A connector socket is held to a steel cover by two shoulder screws and has to give way sideways when its plug arrives off centre. A bush round each screw must allow that, and bring the socket back to the middle afterwards.

1. The screw's shoulder is 5.5 across and 4.1 long, under a head 12 across.
2. The socket's flange is 4 thick, with a hole 9.5 across.
3. The plug can arrive up to 1 off centre. Its guides have 0.6 of play each way, lengthwise and across, and a turn within that play adds up to 0.4 at the plug, which lies 166 to one side of them.
4. The flange must not rattle when nothing is plugged in.
5. Service is at 0 to 40 °C in a closed housing, for the life of the battery, with few matings.
6. 160,000 a year are needed.

A solid ring between shoulder and hole would be stiff, because rubber doesn't shrink in volume and has nowhere to go. I make a thin sleeve with six ribs instead. The sleeve is 5.5 inside with a 0.5 mm wall, and the ribs, 0.5 wide, reach out to the 9.5 of the hole. They centre the flange, and when it moves they bulge and fold into the spaces between them. An offset of 1 takes up 50% of the 2 mm between shoulder and hole on that side, and this is why wall and ribs are so thin. In the sixth of the ring that faces the movement, the room shrinks from 7.9 to 3.5 mm². With wall and ribs of 1, the rubber there, squeezed by the screw's head, would have a section of 4.8 mm². It would fill its room at an offset of about 0.7, and then be as stiff as a solid ring. With 0.5 the rubber needs 2.5 of the 3.5 mm², and a folded rib and the sleeve just fit into the 1 mm that is left. The force this needs is to be tested.

The bush is 4.5 high against a shoulder of 4.1, so the screw's head squeezes it by 0.4. That bulges the ribs against the hole, which keeps the flange from rattling.

EPDM ages slowly and keeps its spring over this temperature range. The section is the same from end to end, so it presses in a simple mould with one end on the parting line.

The part in build123d (millimetres):

```python
"""Float bush. Six ribs centre the socket, and fold into the room between them when the plug draws it aside"""

from build123d import *

CONN_T = 4
BUSH_D = 9.5
BUSH_WALL = 0.5  # sleeve and ribs; at 1 they would fill their room at an offset of 0.7
SHOULDER_D = 5.5

with BuildPart() as bush:
    with BuildSketch():
        Circle(SHOULDER_D / 2 + BUSH_WALL)
        with PolarLocations(BUSH_D / 2, 6):
            Rectangle(BUSH_D - SHOULDER_D, BUSH_WALL)
        Circle(BUSH_D / 2, mode=Mode.INTERSECT)
        Circle(SHOULDER_D / 2, mode=Mode.SUBTRACT)
    extrude(amount=CONN_T + 0.5)

result = bush.part
```
